We need the piece that carries a brace's swinging forearm on its gearmotor shaft. Take z = 0 at the face for the output arm, z pointing to the gearbox.

The shaft is 8 mm, 7 across a flat that runs from its tip at z = 0 to z = 12; an M4 screw with a 9 mm washer closes the tip. The gearbox bush begins at z = 14. A 6902 bearing (15 × 28 × 7) sits from z = 7 to 14 and must alone set the height. The output arm is 3.42 mm sheet with a 14.2 mm centre hole and four M3 countersunk screws on a 23 mm circle. A 3 mm cam with an 18.2 mm bore runs between z = 3 and 7, on two 3 mm dowels on the same circle, 45° to each side of the cam's finger. With the shaft's flat toward +y, the finger points 247.2° from +x, counted toward +y, in line with one of the four screws. The cover opening is 31.5 mm.

Torque is 7 N·m, which the cam may also meet at a stop, plus 1.8 N·m of tilt. 3,000 a year.

All the diameters share one axis, so this is a turned part, in free-cutting 11SMnPb30, with the D-bore broached.

A 30 mm flange, 3.4 mm thick, clears the cover by 0.75 mm all round and takes the four M3 threads. Each screw sees 7 / (4 × 0.0115) = 152 N. An 18 mm step passes through the cam with 0.1 mm of clearance all round and ends at z = 7 as the bearing's shoulder. The journal is 15.01 mm for a light press, and stops at 13.7, short of the gearbox.

The D-bore has 0.02 mm play per side and runs from 0.6 to 11.4. Beyond it the bore opens to 8.5 mm, because the shaft is round again past its flat. The 0.6 mm left at the washer and at the flat's end keeps the shaft from fighting the bearing over height.

A 14 mm spigot, 2.8 mm long, centres the output arm without standing through it. The two dowel holes are reamed together with the cam; at a stop each dowel carries 304 N.

The model, in OpenSCAD:

```openscad
// Hub.

$fn = 96;

FOREARM_TURN = 10.3;  // of the forearm from the whole brace's +y, as drawn; the hub is turned with it
FLEXED = 80;  // flexion as drawn
ELBOW_TRAVEL = 135;  // from straight to fully bent
PLATE_Z = 116;
SHAFT_D = 8;
SHAFT_FLAT = 7;
FLAT_L = 12;
SHAFT_OUT = 15;
BEARING_BORE = 15;
BEARING_W = 7;
BEARING_SHOULDER = 1;
BEARING_Z = PLATE_Z - BEARING_SHOULDER - BEARING_W;
END_PLAY = 0.6;  // from the hub to the shaft's washer, and to the end of its flat: only the bearing sets the hub's height
TIGHT = 0.02;
SHAFT_PLAY = 0.02;
DOWEL_D = 3;
HUB_Z = PLATE_Z - SHAFT_OUT;  // height in the whole brace of the face for the output arm, which is z = 0 here
HUB_D = 30;
HUB_FLANGE = 3.4;
HUB_STEP_D = 18;
HUB_SPIGOT_D = 14;
HUB_SPIGOT_H = 2.8;
HUB_RECESS_D = 10;
HUB_RELIEF_D = 8.5;
HUB_CIRCLE = 23;
HUB_STEP_H = BEARING_Z - HUB_Z;
HUB_H = BEARING_Z - HUB_Z + BEARING_W - 0.3;
CAM_SWING = ELBOW_TRAVEL / 2;  // of the cam's finger, to each side of 270 degrees in the whole brace
CAM_TURN = 270 + CAM_SWING - FLEXED - FOREARM_TURN;  // the finger's direction on the hub
HUB_SCREWS = [0, 90, 180, 270];  // directions from the finger
HUB_DOWELS = [-45, 45];  // the dowels flank the finger: the cam fits one way round, and is the same either face up
eps = 0.01;

// For the gearmotor's D-shaft; the flat looks along +y.
module d_bore() {
    difference() {
        circle(SHAFT_D / 2 + SHAFT_PLAY);
        translate([-SHAFT_D / 2, SHAFT_FLAT - SHAFT_D / 2 + SHAFT_PLAY])
            square(SHAFT_D);
    }
}

// Holes through the flange, on the hub's circle.
module flange_holes(turns, d) {
    for (a = turns)
        rotate([0, 0, CAM_TURN + a])
            translate([HUB_CIRCLE / 2, 0, -eps])
                cylinder(d = d, h = HUB_FLANGE + 2 * eps);
}

JOURNAL_D = BEARING_BORE + 0.01;  // m5
HUB_PROFILE = [
    [HUB_SPIGOT_D / 2 - 0.4, -HUB_SPIGOT_H],
    [HUB_SPIGOT_D / 2, 0.4 - HUB_SPIGOT_H],
    [HUB_SPIGOT_D / 2, 0],
    [HUB_D / 2, 0],
    [HUB_D / 2, HUB_FLANGE],
    [HUB_STEP_D / 2, HUB_FLANGE],
    [HUB_STEP_D / 2, HUB_STEP_H],
    [JOURNAL_D / 2, HUB_STEP_H],
    [JOURNAL_D / 2, HUB_H - 0.5],
    [JOURNAL_D / 2 - 0.5, HUB_H]
];

difference() {
    rotate_extrude()
        polygon(concat(
            [[0, END_PLAY], [HUB_RECESS_D / 2, END_PLAY], [HUB_RECESS_D / 2, -HUB_SPIGOT_H]],
            HUB_PROFILE,
            [[HUB_RELIEF_D / 2, HUB_H], [HUB_RELIEF_D / 2, FLAT_L - END_PLAY], [0, FLAT_L - END_PLAY]]
        ));
    linear_extrude(HUB_H)
        d_bore();
    flange_holes(HUB_SCREWS, 3);  // M3
    flange_holes(HUB_DOWELS, DOWEL_D - TIGHT);
}
```
